A robot's forearm carries the wrist and houses three concentric drive shafts. It does not turn. Distances run forward from its joint with the elbow casing.

1. Casing: 150 mm socket, 18 mm deep; twelve M12 threads on a 220 mm circle; one 10 mm dowel on that circle.
2. Roll reducer: joint face at 613 mm, pilot 156 mm, twelve M8 screws on a 172 mm circle.
3. Outer shaft, up to 76 mm across: bearing 70 × 100 × 16 from -8 to 8 mm, bearing 70 × 90 × 10 from 544 to 554 mm, seal 70 × 100 × 10 from 556 to 566 mm.
4. An equipment plate on top, 86 mm above the axis: M8 screws in pairs 30 mm apart, centred at 188 and 388 mm.
5. Peak bending: 8,100 N m at the joint, falling evenly to zero 1,338 mm ahead.
6. Low mass, since the elbow carries it. 1,500 a year.

Low mass and a round load path point to an aluminium tube. A356 is sand-cast lying down round a single core with a print at each end, then heat-treated to T6. The pattern parts through the axis, so pads, bosses and end faces have draft.

The plain tube is 152 mm across with 12 mm walls; behind it the outside grows to about 160 mm. Where the thickening ends, 228 mm from the joint, the moment is 6,700 N m. Over 171 cm³ that makes 39 MPa, far below this alloy's yield of about 200 MPa.

The rear flange is 250 mm across and 20 mm thick. Its back is faced so that hard washers spread the M12 heads' load on the aluminium. The front swells to a 196 mm collar for the reducer's screws. Bearing and seal seats are bored from the ends, and two grease ports open into the collar.

CAD program (CadQuery, mm):

```python
"""Forearm. The origin lies on its axis, 312 mm behind the joint with the elbow casing; x runs forward and z up."""

import math
import cadquery as cq

STOCK = 3  # on cast faces that are machined
RIDGE = 6  # the stock at the parting, on such faces that have draft
DRAFT = 1.5
CHAMFER = 0.5
EASE = 0.02  # round a bearing's outer ring, which slides home, and round a dowel's free end
PITCH = {5: 0.8, 8: 1.25}
CLEARANCE = {12: 13.5}
PLUG_D, PLUG_PITCH, PLUG_LENGTH = 10, 1, 8  # DIN 906 grease plugs
BEARINGS = {"6814": (70, 90, 10), "6914": (70, 100, 16)}  # ISO 15: bore, outside, width


def fore(x):
    return cq.Workplane("YZ", origin=(x, 0, 0))


def aft(x):
    return cq.Workplane(cq.Plane((x, 0, 0), (0, 1, 0), (-1, 0, 0)))


def sliding(d):
    """A spigot or shaft end for a bore of d, with play that grows as the sizes' scatter does."""
    return round(d - 0.06 - d / 2000, 2)


CASING_FRONT = 312
FOREARM_FLANGE_D = 250
FOREARM_SPIGOT = 150
FOREARM_D, FOREARM_WALL, COLLAR_D, FOREARM_END, FOREARM_FLANGE_T = 152, 12, 196, 925, 20
REAR_BEARING_X = 304
GEAR_SEAT_D = 156
FRONT_SEAL, FRONT_SEAL_X = (70, 100, 10), 868  # DIN 3760
COLLAR_PORTS = (-15, 165)
PLATE_PADS, PLATE_Z = (500, 700), 86
PLATE_SCREWS = [(x + dx, 0) for x in PLATE_PADS for dx in (-15, 15)]


def port(angle, r):
    """A workplane facing outwards at the radius r, turned by angle from the top of the collar."""
    y, z = -math.sin(math.radians(angle)), math.cos(math.radians(angle))
    return cq.Workplane(cq.Plane((897, r * y, r * z), (1, 0, 0), (0, y, z)))


def turned(corners):
    """A solid about the x axis from corners (x, radius), rounded where a radius follows; both ends lie on the axis."""
    points = [cq.Vector(c[0], c[1], 0) for c in corners]
    profile = cq.Workplane("XY").moveTo(points[0].x, points[0].y)
    for k in range(1, len(corners)):
        p = points[k]
        if len(corners[k]) == 2:
            profile = profile.lineTo(p.x, p.y)
            continue
        r = corners[k][2]
        a, b = (points[k - 1] - p).normalized(), (points[k + 1] - p).normalized()
        half = a.getAngle(b) / 2
        start, end = p + a * (r / math.tan(half)), p + b * (r / math.tan(half))
        middle = p + (a + b).normalized() * (r / math.sin(half) - r)
        profile = profile.lineTo(start.x, start.y).threePointArc((middle.x, middle.y), (end.x, end.y))
    return profile.close().revolve(360, (0, 0, 0), (1, 0, 0))


def forearm_body():
    """A turned pattern with coned ends; its flange thins away from the parting."""
    r, collar, face = FOREARM_D / 2, COLLAR_D / 2, CASING_FRONT + FOREARM_FLANGE_T
    rear, spigot = REAR_BEARING_X, FOREARM_SPIGOT / 2 + STOCK
    body = turned([(rear - RIDGE, 0), (rear - RIDGE, 40), (rear - STOCK, spigot), (CASING_FRONT, spigot),
                   (CASING_FRONT, r + 22), (face, r + 22), (face + RIDGE, r + 6, 10), (500, r + 4, 200), (540, r, 200),
                   (866, r - 2, 20), (890, collar, 10), (FOREARM_END + STOCK, collar), (FOREARM_END + RIDGE, 60),
                   (FOREARM_END + RIDGE, 0)])

    x0, x1 = CASING_FRONT - RIDGE, face + RIDGE - 0.5
    drafted = (
        cq.Workplane("XY")
        .moveTo((x0 + x1) / 2, 0)
        .rect(x1 - x0, 280)
        .extrude(130, taper=DRAFT)
        .mirror("XY", union=True)
    )
    flange = fore(rear).circle(FOREARM_FLANGE_D / 2).extrude(350 - rear).intersect(drafted)
    body = body.union(flange)

    pad = cq.Sketch().rect(56, 32).vertices().fillet(8)
    for x in PLATE_PADS:
        body = body.union(cq.Workplane("XY", origin=(x, 0, PLATE_Z - 14)).placeSketch(pad).extrude(14, taper=DRAFT))
    for angle in COLLAR_PORTS:
        body = body.union(port(angle, collar + 1 - 14).circle(15).extrude(14, taper=17))
    collar_boss = (
        cq.Workplane("XZ", origin=(852, -84 + 14, 0))
        .circle(15)
        .extrude(14, taper=10)
        .faces("<Y")
        .edges()
        .fillet(3)
    )
    return body.union(collar_boss)


def forearm_room():
    """One core with a print at each end."""
    r = FOREARM_D / 2 - FOREARM_WALL
    return turned([(234, 0), (240, 45), (330, 45), (345, r, 10), (832, r - 2, 10), (846, 41), (FRONT_SEAL_X + 8, 41),
                   (FRONT_SEAL_X + 10, 57, 4), (905, 72), (990, 72), (1000, 0)])


def rear_turning():
    """The rear end face, the spigot with the flange's joint face, and the rear bearing's seat."""
    x, seat, depth = REAR_BEARING_X, (BEARINGS["6914"][1] + EASE) / 2, BEARINGS["6914"][2]
    spigot, across = sliding(FOREARM_SPIGOT) / 2, FOREARM_FLANGE_D / 2 + 5
    return turned([(x - RIDGE - 1, 0), (x - RIDGE - 1, across), (CASING_FRONT, across), (CASING_FRONT, spigot),
                   (x, spigot), (x, seat + CHAMFER), (x + CHAMFER, seat), (x + depth, seat), (x + depth, 0)])


def front_turning():
    """The front end face and the seats of the wrist gear, the seal and the front bearing."""
    bearing, seal, gear = (BEARINGS["6814"][1] + EASE) / 2, FRONT_SEAL[1] / 2, GEAR_SEAT_D / 2
    x, mouth, end = FRONT_SEAL_X, FRONT_SEAL_X + FRONT_SEAL[2], FOREARM_END
    return turned([(x - 14, 0), (x - 14, bearing), (x - CHAMFER, bearing), (x, bearing + CHAMFER),
                   (x, seal), (mouth - CHAMFER, seal), (mouth, seal + CHAMFER), (end - 20, seal + CHAMFER),
                   (end - 20, gear), (end - CHAMFER, gear), (end, gear + CHAMFER),
                   (end, COLLAR_D / 2 + 4), (end + RIDGE + 1, COLLAR_D / 2 + 4), (end + RIDGE + 1, 0)])


# The far side of the flange, faced from its rim in
back_face = (
    fore(CASING_FRONT + FOREARM_FLANGE_T)
    .circle(FOREARM_FLANGE_D / 2 + 2)
    .circle(188 / 2)
    .extrude(2 * STOCK)
)

forearm = (
    forearm_body()
    .cut(forearm_room())
    .cut(rear_turning())
    .cut(back_face)
    .cut(front_turning())
)

# Flange bolts and dowel
forearm = (
    forearm
    .copyWorkplane(aft(CASING_FRONT))
    .polarArray(110, 15, 360, 12)
    .hole(CLEARANCE[12], FOREARM_FLANGE_T + 2)
    .copyWorkplane(aft(CASING_FRONT))
    .pushPoints([(110, 0)])
    .hole(10 + EASE, 14)
)

# A blind tapped hole is drilled three pitches deeper
forearm = (
    forearm
    .copyWorkplane(fore(FOREARM_END))
    .polarArray(86, 0, 360, 12)
    .cboreHole(8 - PITCH[8], 8, 18, 18 + 3 * PITCH[8])
    .copyWorkplane(cq.Workplane("XY", origin=(0, 0, PLATE_Z)))
    .pushPoints(PLATE_SCREWS)
    .cboreHole(8 - PITCH[8], 8, 14, 14 + 3 * PITCH[8])
    .copyWorkplane(cq.Workplane("XZ", origin=(852, -84, 0)))
    .pushPoints([(0, 0)])
    .cboreHole(8 - PITCH[8], 8, 12, 12 + 3 * PITCH[8])
    .copyWorkplane(aft(REAR_BEARING_X))
    .polarArray(58, 0, 360, 3)
    .cboreHole(5 - PITCH[5], 5, 12, 12 + 3 * PITCH[5])
)

for angle in COLLAR_PORTS:
    forearm = (
        forearm
        .copyWorkplane(port(angle, COLLAR_D / 2 + 1))
        .pushPoints([(0, 0)])
        .cboreHole(PLUG_D - PLUG_PITCH, PLUG_D, PLUG_LENGTH + 2, 37)
    )

result = forearm
```
